A robotic mower charges by driving its nose over a swinging tongue. This part closes the front of the dock's tower and carries the tongue.

Datum: centre of the tongue's pivot; x across, y rearward, z up. All in mm.
- Tower body: its edge lies at y 14.5, with corners (±137, −110) and (±128, 119) in x, z. Its screw posts end at y 29.5, for 3.9 mm screws from behind at (±110, 96) and (±112, −70).
- Tongue: its carrier is 66 × 24, with a rear flange 76 wide whose front is at y 5.5. It swings 4° each way on an upright 4 × 40 pin, z −20.6 to 19.4.
- Circuit board: front face at y 38.9, holes 104 × 44 apart about z 59. Two lamps at x ±9, z 59 must be seen.
- Dock plate: top at z −110. Mower's nose: stops at y −21.
- The mower may push the tongue rearward with 140 N.
- Sun and rain. 50,000 a year.

The part stands in the sun and needs bosses on its back for two neighbours, so I mould it in ASA with 2.5 mm walls. A hollow boss comes 14 mm forward round the tongue, with an opening 67.8 × 24.8 mm that leaves the carrier room to swing. Behind it, two lugs 9 mm wide and 6.8 mm high hold the pin in a 3.92 mm bore made from below, so the pin presses in. At 140 N the material beside the bore carries 140 / (2 × 5.1 × 6.8) = 2 MPa. Two ribs meet the tongue's flange at 4° and are its stops.

The lamps sit deep inside, so the face has a window recess 18 mm deep that ends about 9 mm from the board, with two 5.4 mm holes. Four bosses carry the board, and four more take the body's screws. The lower edge stays just over half a millimetre clear of the plate, so the part hangs on the body alone.

The part in build123d (millimetres):

```python
"""Tower front. The brief's datum, the centre of the tongue's pivot, lies at (0, 521.5, 132) here."""

import math
from build123d import *

THIN = 2.5  # small mouldings
DRAFT = 1
CORE_DRAFT = 0.6  # ribs, bosses and bores
CORNER, ROOT = 1.2, 0.6  # inside radii: between walls, and at the roots of ribs and bosses
RIB = 2
BOSS = 8
PILOT = 3.2
SMALL_BOSS = 6
SMALL_PILOT = 2.4
PIN_SEAT = 3.92  # for 4 mm pins
BOARD = 1.6
PLATFORM_TOP = 22
TOWER_FRONT, TOWER_SEAM, TOWER_BACK = 531, 536, 579
TOWER_HALF = [(137, PLATFORM_TOP, 3), (128, 251, 18)]
TOWER_SCREWS = [(110, 228), (112, 62)]
TOWER_BROW, TOWER_TOE = 7, 6
TOWER_POCKET = [(5, 40, 4), (121, 40, 4), (118, 146, 4), (54, 146, 3), (54, 103, 8), (5, 103, 4)]
TOWER_WINDOW = [(14, 168, 5), (25, 179, 5), (25, 214, 8)]
TONGUE_Z = 132
TONGUE_BOSS = 517
CARRIER = (66, 24)
TONGUE_PIVOT, TONGUE_BACK, TONGUE_WING, TONGUE_SWING = 521.5, 529, 38, 4
TONGUE_PIN_END = TONGUE_Z + 19.4
DOCK_BOARD_AT = (0, 562, 191)
DOCK_BOARD_HOLES = (104, 44)
DOCK_LAMP = 9  # each side of the middle


def spot(axis, u, v, level):
    """A point of an outline that lies across the axis: (x, y) along z, (y, z) along x, (x, z) along y."""
    return Vector({"z": (u, v, level), "x": (level, u, v), "y": (u, level, v)}[axis])


def both(half):
    """The whole of an outline or a pattern, from its right half."""
    return [*half, *[(-p[0], *p[1:]) for p in reversed(half) if p[0]]]


def flipped(points):
    return [(-p[0], *p[1:]) for p in points]


def span(u0, u1, v0, v1, radius=0):
    return [(u0, v0, radius), (u1, v0, radius), (u1, v1, radius), (u0, v1, radius)]


def pad(centre, width, length, radius=0):
    return span(centre[0] - width / 2, centre[0] + width / 2, centre[1] - length / 2, centre[1] + length / 2, radius)


def grid(centre, width, length):
    return [p[:2] for p in pad(centre, width, length)]


def polar(radius, angle, centre=(0, 0)):
    return (centre[0] + radius * math.cos(math.radians(angle)), centre[1] + radius * math.sin(math.radians(angle)))


def turned(points, angle, centre=(0, 0)):
    return [(*polar(math.hypot(*p[:2]), math.degrees(math.atan2(p[1], p[0])) + angle, centre), *p[2:]) for p in points]


def slope(angle):
    return math.tan(math.radians(angle))


def inset(points, by):
    """The outline moved inward: by one distance, or by one for each side (side k leaves corner k)."""
    count = len(points)
    by = by if isinstance(by, list) else [by] * count
    corners = [Vector(*p[:2]) for p in points]
    sense = math.copysign(1, sum(corners[k - 1].cross(corners[k]).Z for k in range(count)))
    moved = []
    for k, corner in enumerate(corners):
        a, b = (corner - corners[k - 1]).normalized(), (corners[(k + 1) % count] - corner).normalized()
        bend = a.cross(b).Z * sense
        radius = points[k][2] if len(points[k]) > 2 else 0
        new = corner + (b * by[k - 1] - a * by[k]) / bend
        moved.append((new.X, new.Y, radius and max(radius - math.copysign(1, bend) * min(by[k - 1], by[k]), 0.5)))
    return moved


def eased(points):
    """The outline with no corner too tight for a rounded root to run through."""
    return [(x, y, max(radius, 2)) for x, y, radius in points]


def outline(points, level, axis="z"):
    """The sketch of an outline with its corners rounded."""
    corners = [spot(axis, *p[:2], level) for p in points]
    turns = []
    for k, corner in enumerate(corners):
        a, b = (corners[k - 1] - corner).normalized(), (corners[(k + 1) % len(corners)] - corner).normalized()
        radius, half = points[k][2] if len(points[k]) > 2 else 0, math.acos(a.dot(b)) / 2
        reach = radius / math.tan(half)
        turns.append((corner + a * reach, corner + (a + b).normalized() * (radius / math.sin(half) - radius), corner + b * reach))
    edges = []
    for k, (start, middle, end) in enumerate(turns):
        edges.append(Edge.make_line(turns[k - 1][2], start))
        if (end - start).length > 1e-6:
            edges.append(Edge.make_three_point_arc(start, middle, end))
    return Face(Wire(edges))


def exact(face):
    """A lofted face as a true plane or cone, where it is one."""
    arcs = face.edges().filter_by(GeomType.CIRCLE)
    if face.geom_type != GeomType.BSPLINE:
        return face
    if not arcs:
        corners = [edge @ 0 for edge in face.outer_wire().order_edges()]
        warp = (corners[1] - corners[0]).cross(corners[2] - corners[0]).normalized().dot(corners[3] - corners[0])
        return Face(Wire.make_polygon(corners)) if abs(warp) < 1e-6 else face
    a, b = arcs
    if (a.arc_center - b.arc_center).cross(a.normal()).length > 1e-6 or abs(a.length / a.radius - b.length / b.radius) > 1e-6:
        return face
    ruling = Edge.make_line(a @ 0, min(b @ 0, b @ 1, key=lambda p: (p - a @ 0).length))
    return Face.revolve(ruling, math.degrees(a.length / a.radius), Axis(a.arc_center, (a @ 0 - a.arc_center).cross(a % 0)))


def tiers(rows, axis="z", mode=Mode.ADD, at=Location()):
    """Lofts straight from outline to outline; rows are (level, outline)."""
    lofted = loft([outline(points, level, axis) for level, points in rows], ruled=True, clean=False, mode=Mode.PRIVATE)
    solid = at * Solid(Shell([exact(face) for face in lofted.faces()])).fix()
    if mode != Mode.PRIVATE:
        add(solid, mode=mode)
    return solid


def block(points, start, end, draft=DRAFT, axis="z", mode=Mode.ADD, at=Location()):
    """Extrudes an outline from start to end, narrowing by the draft."""
    if draft:
        return tiers([(start, points), (end, inset(points, abs(end - start) * slope(draft)))], axis, mode, at)
    way = (at * Location(spot(axis, 0, 0, end - start))).position - at.position
    return extrude(at * outline(points, start, axis), amount=way.length, dir=way.normalized(), mode=mode)


def pocket(points, start, end, draft=DRAFT, axis="z", at=Location()):
    return block(points, start, end, draft, axis, Mode.SUBTRACT, at)


def pegs(places, start, end, diameter, draft=CORE_DRAFT, axis="z", mode=Mode.ADD):
    """A round boss at each place, narrowing from start to end by the draft."""
    height, foot = abs(end - start), (Align.CENTER, Align.CENTER, Align.MIN)
    with Locations(*[Plane(spot(axis, *p[:2], start), z_dir=spot(axis, 0, 0, end - start)) for p in places]):
        if draft:
            Cone(diameter / 2, diameter / 2 - height * slope(draft), height, align=foot, mode=mode)
        else:
            Cylinder(diameter / 2, height, align=foot, mode=mode)


def holes(places, start, end, diameter, draft=0, axis="z"):
    pegs(places, start, end, diameter, draft, axis, Mode.SUBTRACT)


def pilots(places, start, end, small=False, axis="z"):
    """Cored holes for thread-forming screws."""
    holes(places, start, end, SMALL_PILOT if small else PILOT, CORE_DRAFT, axis)


def bosses(places, root, tip, small=False, axis="z", depth=14):
    """Bosses for thread-forming screws, with their pilot holes."""
    height = abs(tip - root)
    pegs(places, tip, root, SMALL_BOSS if small else BOSS, -CORE_DRAFT, axis)
    pilots(places, tip, tip + math.copysign(min(depth, height - 0.5), root - tip), small, axis)


def ribs(lines, root, tip, thick=RIB, axis="z", mode=Mode.ADD):
    """A rib along each line ((u, v), (u, v)); thick at its tip, and drafted to its root."""
    blades = []
    for a, b in lines:
        length, angle = math.dist(a, b), math.degrees(math.atan2(b[1] - a[1], b[0] - a[0]))
        plan = turned(span(0, length, -thick / 2, thick / 2), angle, a)
        blades.append(block(plan, tip, root, -CORE_DRAFT, axis, Mode.PRIVATE))
    add(blades, mode=mode)


def round_roots(builder, level, rise, radius, axis="z", where=lambda middle: True):
    """Rounds the inside corners in which walls, ribs and bosses rise (1) or hang (-1) from the face at one level."""
    way, faces = spot(axis, 0, 0, rise), builder.faces()
    floors = [face for face in faces if face.geom_type == GeomType.PLANE and face.normal_at().dot(way) > 0.9999 and abs(face.center().dot(way) - level * rise) < 0.01]
    walls = {edge: face for face in faces if face.center().dot(way) > level * rise + 0.01 for edge in face.edges()}
    fillet([edge for face in floors for edge in face.edges() if edge in walls and walls[edge].normal_at(edge @ 0.5).dot(way) < 0.5 and where(edge @ 0.5)], radius)


plan, back = inset(both(TOWER_HALF), [0, 0, 0, 0.6]), TOWER_FRONT + THIN  # it hangs on the body, clear of the plate
window, boss = both(TOWER_WINDOW), pad((0, TONGUE_Z), 84, 42, 5)
swing, sole = math.radians(TONGUE_SWING), PLATFORM_TOP + 0.8
stop = TONGUE_PIVOT + (TONGUE_BACK - 2 - TONGUE_PIVOT) * math.cos(swing) - (TONGUE_WING - 0.1) * math.sin(swing)
with BuildPart() as toe:  # blends it into the plate
    block(span(-134, 134, sole, sole + 10), TOWER_FRONT + 1.5, TOWER_FRONT - TOWER_TOE, 2, "y")
    pocket([(TOWER_FRONT - 10, sole + 0.6), (TOWER_FRONT - 0.6, sole + 1.4, 5), (TOWER_FRONT + 0.4, sole + 12), (TOWER_FRONT - 10, sole + 12)], -140, 140, 0, "x")
with BuildPart() as front:
    tiers([(TOWER_SEAM, plan), (TOWER_FRONT + 1.5, inset(plan, 0.1)), (TOWER_FRONT, inset(plan, 1.6))], "y")
    pocket(eased(inset(plan, THIN)), TOWER_SEAM + 1, back, axis="y")
    for recess in (TOWER_POCKET, flipped(TOWER_POCKET)):
        block(inset(recess, -THIN), back, back + 3, 5, "y")
        pocket(recess, TOWER_FRONT, TOWER_FRONT + 3, 15, "y")
    pocket(both([(118, 155, 4), (115, 241, 4)]), TOWER_FRONT, TOWER_FRONT + 0.6, 10, "y")
    block(inset(window, -THIN), back, back + 18, 3, "y")
    pocket(window, TOWER_FRONT, TOWER_FRONT + 18, 3, "y")
    tiers([(TOWER_FRONT, inset(window, -1.8)), (TOWER_FRONT + 1.9, inset(window, 0.2))], "y", Mode.SUBTRACT)
    top = TOWER_HALF[1][1]
    tiers([(TOWER_FRONT + 1.5, span(-111, 111, top - 9, top - 0.2)), (TOWER_FRONT - TOWER_BROW, span(-106, 106, top - 1.8, top - 0.6))], "y")
    add(toe.part)
    round_roots(front, TOWER_FRONT + 18, -1, CORNER, "y")
    holes(both([(DOCK_LAMP, DOCK_BOARD_AT[2])]), TOWER_FRONT, TOWER_BACK, 5.4, axis="y")
    block(boss, TOWER_FRONT, TONGUE_BOSS, 2, "y")
    pocket(inset(boss, THIN), back, TONGUE_BOSS + THIN, 2, "y")
    round_roots(front, TONGUE_BOSS + THIN, 1, CORNER, "y")
    round_roots(front, TOWER_FRONT, -1, CORNER, "y", lambda p: abs(p.Z - TONGUE_Z) < 25)
    round_roots(front, TOWER_FRONT + 3, -1, ROOT, "y")
    pocket(pad((0, TONGUE_Z), CARRIER[0] + 1.8, CARRIER[1] + 0.8, 1), TONGUE_BOSS, TONGUE_BOSS + THIN, 0, "y")
    for side in (1, -1):  # the tongue's bearings and stops
        block(pad((0, TONGUE_Z + side * (CARRIER[1] / 2 + 3.9)), 9, 6.8), TONGUE_BOSS + THIN, TONGUE_PIVOT + 4.5, CORE_DRAFT, "y")
        ribs([((side * (TONGUE_WING - 3), TONGUE_Z), (side * (TONGUE_WING + 2), TONGUE_Z))], TONGUE_BOSS + THIN, stop, axis="y")
    holes([(0, TONGUE_PIVOT)], TONGUE_Z - 25, TONGUE_PIN_END, PIN_SEAT)
    bosses(grid(DOCK_BOARD_AT[::2], *DOCK_BOARD_HOLES), back, DOCK_BOARD_AT[1] - BOARD, True, "y", 20)
    bosses(both(TOWER_SCREWS[:1]), back, TOWER_FRONT + 20, axis="y", depth=17)
    bosses(both(TOWER_SCREWS[1:]), back + 3, TOWER_FRONT + 20, axis="y")
    for level in (back, back + 3):
        round_roots(front, level, 1, ROOT, "y")

result = front.part
```
